A robot thumb's carrier swings 90° on a 9.9 mm journal, which this part hangs from the palm's plate. Measure from the journal's axis at the carrier's face: u forward along the axis, v toward the thumb, w up. The journal ends at u 4.7; beyond it turn a nut of 5.8 mm radius and a 10 mm motor. Its bronze bush is 11.65 mm outside and 3.9 mm long under a flange of 13 × 0.5 mm, which faces the carrier. The plate's underside is at w 13. M2.5 screws come down through it at u 5.9, v −6.7 and 0.1, and 2 mm dowels at u 11.1, v −5.1 and u 17.3, v 0.9. Two screw heads on the carrier stand 2.5 mm forward, at v −2.5 and 4.3 and w 14.8; from there they sweep toward the thumb and down, past 12.7 mm from the axis. A finger's beam runs beside, its edge at v −10.0 by u 9 and v −8.3 by u 19.7. The bush takes up to 210 N crosswise. 100 a year.

The journal needs a ring below and the plate a broad seat above, so I mill an L-shaped piece from 7075.

The ring plate is 4 mm thick, just more than the length of the bush, with a 7 mm radius round an 11.6 mm seat. Its two 1.2 mm walls carry 210 N at 210 / (2 × 1.2 × 4) = 22 MPa. The bush, 0.05 mm larger than its seat, presses on it with about 31 MPa and so adds 31 × (14² + 11.6²) / (14² − 11.6²) = 167 MPa. Together that is 189 MPa, well under the 500 or so at which 7075-T6 yields. The plate stops at w 11.7 so that the carrier's screw heads sweep over it.

The head starts at u 2.8, just ahead of those screw heads, and is 5.5 mm high. Its underside, at w 7.5, clears the turning nut by 1.7 mm. It runs on to u 19.7 as a nose, narrowed beside the finger's beam. That sets the dowels 8.6 mm apart, so they fix the bush's direction before the screws are tightened. The head is too thin to leave a floor under the M2.5 threads, so their drill goes right through.

The part in build123d (millimetres):

```python
"""Thumb hanger, drawn in the hand's axes: u = -56.3 - x, v = y - 39.5, w = z + 8.5."""

import math
from collections import namedtuple
from build123d import *

PITCH = {1.6: 0.35, 2: 0.4, 2.5: 0.45, 3: 0.5, 4: 0.7, 6: 1}
FIT_LEAD = 0.15
PIN_D = 2
Bush = namedtuple("Bush", "bore seat tight length flange rim")  # flanged, of bronze: finished on the lathe, pressed home, greased
TRUNNION_BUSH = Bush(10, 11.6, 0.05, 3.9, 13, 0.5)  # closes by 0.022: it runs with 0.053 on the journal, which is 9.925 as anodised
SWING = (39.5, -8.5)  # the swing axis, y and z
DOWEL_GRIP = 3
HANGER_X, HANGER_R, HANGER_Y, HANGER_TOP = (-60.9, -56.9), 7, (29.6, 43), 3.2  # carries the journal; the carrier's screw heads pass over it
HANGER_HEAD_X, HANGER_SCREWS = (-65.3, -59.1), ((-62.2, 32.8), (-62.2, 39.6))
HANGER_NOSE, HANGER_DOWELS = (-76, 32), ((-67.4, 34.4), (-73.6, 40.4))  # x and y at which its head ends beside the index finger's beam
CHASSIS_Z = (4.5, 7.5)
PLANES = {"X": Plane.YZ, "Y": Plane.XZ, "Z": Plane.XY}
X, Y, Z = Vector(1, 0, 0), Vector(0, 1, 0), Vector(0, 0, 1)
FAR = 200


def polar(r, angle):
    return r * math.cos(math.radians(angle)), r * math.sin(math.radians(angle))


def disc(u, v, r):
    return Face(Wire.make_circle(r, Plane((u, v, 0))))


def poly(*corners):
    """A polygon; a corner (u, v, r) is rounded."""
    face = Face(Wire.make_polygon([c[:2] for c in corners]))
    for u, v, r in (c for c in corners if len(c) > 2 and c[2]):
        face = face.fillet_2d(r, [face.vertices().sort_by_distance((u, v, 0))[0]])
    return face if face.normal_at().Z > 0 else -face


def rect(u0, u1, v0, v1, r=0):
    return poly((u0, v0, r), (u1, v0, r), (u1, v1, r), (u0, v1, r))


def hull(*rounds):
    """A taut outline round circles (u, v, r), given counter-clockwise; r = 0 is a corner, r < 0 a hollow."""
    touch = [math.degrees(math.atan2(b[1] - a[1], b[0] - a[0]) - math.acos((a[2] - b[2]) / math.dist(a[:2], b[:2]))) for a, b in zip(rounds, rounds[1:] + rounds[:1])]
    on = lambda c, angle: Vector(c[:2]) + Vector(polar(c[2], angle))
    edges = []
    for k, c in enumerate(rounds):
        start, end = touch[k - 1], touch[k]
        if c[2]:
            edges.append(Edge.make_three_point_arc(on(c, start), on(c, start + ((end - start) % 360 - 360 * (c[2] < 0)) / 2), on(c, end)))
        edges.append(Edge.make_line(on(c, end), on(rounds[(k + 1) % len(rounds)], end)))
    return Face(Wire(edges))


def level(axis, at):
    """The sketch plane square to an axis. Outlines are given in (y, z), (x, z) or (x, y)."""
    return PLANES[axis].offset(-at if axis == "Y" else at)


def pad(outline, axis, lo, hi, mode=Mode.ADD, frame=Location()):
    return extrude(frame * (level(axis, lo) * outline), amount=hi - lo, dir=(frame * Pos({"X": X, "Y": Y, "Z": Z}[axis])).position - frame.position, mode=mode)


def cut(outline, axis, lo=-FAR, hi=FAR, frame=Location()):
    pad(outline, axis, lo, hi, Mode.SUBTRACT, frame)


def aim(at, along):
    return Plane(origin=at, z_dir=along).location


def turn(*profile, at=Location(), mode=Mode.ADD):
    """Revolves an outline of (radius, height) about z."""
    revolve(at * (Plane.XZ * poly(*profile)), Axis(at), mode=mode)


def hole(at, along, d, depth, sink=0):
    """A hole from a point on a face; sink: the diameter of a 90 degree countersink."""
    mouth = [(0, -0.01), (sink / 2 + 0.01, -0.01), (d / 2, (sink - d) / 2)] if sink else [(0, 0), (d / 2, 0)]
    turn(*mouth, (d / 2, depth), (0, depth), at=aim(at, along), mode=Mode.SUBTRACT)


def pin_hole(at, along, d, depth):
    hole(at, along, d, depth, sink=round(d + 2 * FIT_LEAD, 1))


def blind_hole(at, along, d, depth, drill, deeper):
    """A reamed or tapped hole, with the drill's hole and point under it."""
    turn((0, 0), (d / 2, 0), (d / 2, depth), (drill / 2, depth), (drill / 2, depth + deeper), (0, depth + deeper + 0.3 * drill), at=aim(at, along), mode=Mode.SUBTRACT)


def dowel_hole(at, along, d, depth):
    blind_hole(at, along, d, depth, d - 0.15, 0.6)


def blind_tap(at, along, d, depth):
    blind_hole(at, along, d, depth, d - PITCH[d], 2 * PITCH[d])


def span(pair):
    return pair[1] - pair[0]


top = CHASSIS_Z[0]
outline = hull((*SWING, HANGER_R), (HANGER_Y[1], top, 0), (HANGER_Y[0], top, 0))
with BuildPart() as p:
    pad(outline & rect(0, FAR, -FAR, HANGER_TOP), "X", *HANGER_X)
    pad(outline & rect(0, FAR, -1, top), "X", *HANGER_HEAD_X)
    pad(outline & rect(HANGER_NOSE[1], FAR, -1, top), "X", HANGER_NOSE[0], HANGER_HEAD_X[0])
    pin_hole((HANGER_X[1], *SWING), -X, TRUNNION_BUSH.seat, span(HANGER_X))
    for at in HANGER_SCREWS:
        blind_tap((*at, top), -Z, 2.5, 3.8)
        cut(disc(*at, (2.5 - PITCH[2.5]) / 2), "Z")  # the tap drill's hole runs through the head
    for at in HANGER_DOWELS:
        dowel_hole((*at, top), -Z, PIN_D, DOWEL_GRIP)

result = p.part
```
